The astronaut in our toy rover holds a lever with his right hand. Design that arm. Datum: x rearward from the main shaft, y to the right from the centre plane, z from the floor.

The shoulder's flat face is at y 6.5, with a hole for a 2.5 mm press peg, 3.3 deep, at x 3.9, z 71.1. The lever stands upright at x −16.1, y 8.0. It is 3.16 mm thick, with a collar that ends at z 63.85 and a tip at z 70.2.

The arm is plugged into the body first; then the whole figure is lowered, and the hand must slip down over the lever. The hood ahead ends at x −19.3. The thighs are below z 63.4.

A finger may press on the elbow with 10 N. White, 60 °C, and 100,000 a year.

The hand comes down on the lever from above, so it is an upright sleeve: bore 3.25 mm, height 4.5, centred at z 66.3 and thus just above the collar. It is open towards the front. The mouth is narrower than the lever, so the hand cannot slip off backwards, yet it can give a little.

From the shoulder the arm drops to an elbow at x −6, z 66.9 and runs on to the wrist, tapering from 4.3 to 3.5 mm thick. Held at both ends, 20 mm apart, it takes the finger's 10 N as 50 N·mm on about 5.4 mm³. That is 9 MPa, low for ABS.

The inner side is flat at y 6.5, where it meets the body, and carries a 2.5 mm peg, 3 long. The piece is injection moulded; the hand's upright bore lies across the peg's direction and takes the mould's one slide.

The part in build123d (millimetres):

```python
"""Arm right."""

from functools import cache
from math import atan2, radians, tan
from build123d import *

PLAN = Plane.XY
LEFT = Plane.XZ
CUT = Mode.SUBTRACT
PEG = 2.5
PEG_LENGTH = 3.0
LEVER, LEVER_D = (-16.1, 8.0), 3.1
SHOULDER, SHOULDER_AT, ELBOW, HAND_Z, HAND_HEIGHT = (3.9, 71.1), 6.5, (-6.0, 66.9), 66.3, 4.5


def outline(points, inset=0.0):
    """A face through corners (u, v) or (u, v, radius), its sides moved in by inset."""
    if sum(a[0] * b[1] - b[0] * a[1] for a, b in zip(points, points[1:] + points[:1])) < 0:
        points = points[::-1]
    corners = []
    for before, here, after in zip(points[-1:] + points[:-1], points, points[1:] + points[:1]):
        corner = Vector(here[:2])
        come, go = (corner - Vector(before[:2])).normalized(), (Vector(after[:2]) - corner).normalized()
        corner += Vector(-come.Y - go.Y, come.X + go.X) * inset / (1 + come.dot(go))
        turn = atan2(come.cross(go).Z, come.dot(go))
        reach = max(here[2] - inset * turn / abs(turn), 0.1) * abs(tan(turn / 2)) if len(here) > 2 else 0
        corners.append((corner - come * reach, come, corner + go * reach))
    edges = []
    for (start, way, end), following in zip(corners, corners[1:] + corners[:1]):
        if start != end:
            edges.append(Edge.make_tangent_arc(start, way, end))
        edges.append(Edge.make_line(end, following[0]))
    return Face(Wire(edges))


def box(u0, u1, v0, v1, radius=None):
    return [(u, v, radius) if radius else (u, v) for u, v in ((u0, v0), (u1, v0), (u1, v1), (u0, v1))]


def drafted(sketch, start, end, draft, edge, on, mode):
    """sketch(inset), drawn out from start to end. It narrows by the draft, and its far edge is chamfered by edge."""
    if not draft and not edge:
        return extrude(on.offset(start) * sketch(0), end - start, dir=on.z_dir, mode=mode)
    way, shoulder = (1 if end > start else -1), abs(end - start) - abs(edge)
    lean = shoulder * tan(radians(draft))
    levels = [(start, 0), (start + way * shoulder, lean)] + [(end, lean + edge)] * bool(edge)
    return loft([on.offset(height) * sketch(inset) for height, inset in levels], ruled=True, mode=mode)


def slab(points, start, end, draft=0.0, edge=0.0, on=PLAN, mode=Mode.ADD, inset=0.0):
    return drafted(lambda more: outline(points, inset + more), start, end, draft, edge, on, mode)


def post(at, d, start, end, draft=0.0, edge=0.0, on=PLAN, mode=Mode.ADD):
    return drafted(lambda inset: Face(Wire.make_circle(d / 2 - inset, Plane(at))), start, end, draft, edge, on, mode)


def peg(at, d, start, end, on=PLAN, draft=0.0):
    """A press peg with its lead-in."""
    return post(at, d, start, end, draft, 0.3, on)


def hand_grip(side):
    """The room in a hand, for its lever."""
    x, y = LEVER[0], -side * LEVER[1]
    with BuildPart() as grip:
        post((x, y), LEVER_D + 0.15, 63, 72)
        slab([(x, y - 0.9), (x, y + 0.9), (x - 4, y + 1.9), (x - 4, y - 1.9)], 63, 72)
    return grip.part


@cache
def make_arm_left():
    hand, y = LEVER[0], -LEVER[1]
    shoulder, elbow, wrist = Vector(SHOULDER[0], y, SHOULDER[1]), Vector(ELBOW[0], y, ELBOW[1]), Vector(hand + 2.2, y, HAND_Z)
    with BuildPart() as arm:
        for start, end, r0, r1 in ((shoulder, elbow, 2.15, 1.9), (elbow, wrist, 1.9, 1.75)):
            add(Solid.make_cone(r0, r1, (end - start).length, Plane(start, z_dir=end - start)))
        with Locations(elbow):
            Sphere(1.95)
        post(SHOULDER, 5.0, SHOULDER_AT, 10.3, edge=0.6, on=LEFT)
        slab(box(-4, 8, 60, 76), SHOULDER_AT, 4, on=LEFT, mode=CUT)
        peg(SHOULDER, PEG, SHOULDER_AT, SHOULDER_AT - PEG_LENGTH, LEFT)
        post((hand, y), 5.8, HAND_Z - HAND_HEIGHT / 2, HAND_Z + HAND_HEIGHT / 2)
        add(hand_grip(1), mode=CUT)
    return arm.part


with BuildPart() as arm:
    add(mirror(make_arm_left(), about=LEFT, mode=Mode.PRIVATE))

result = arm.part
```
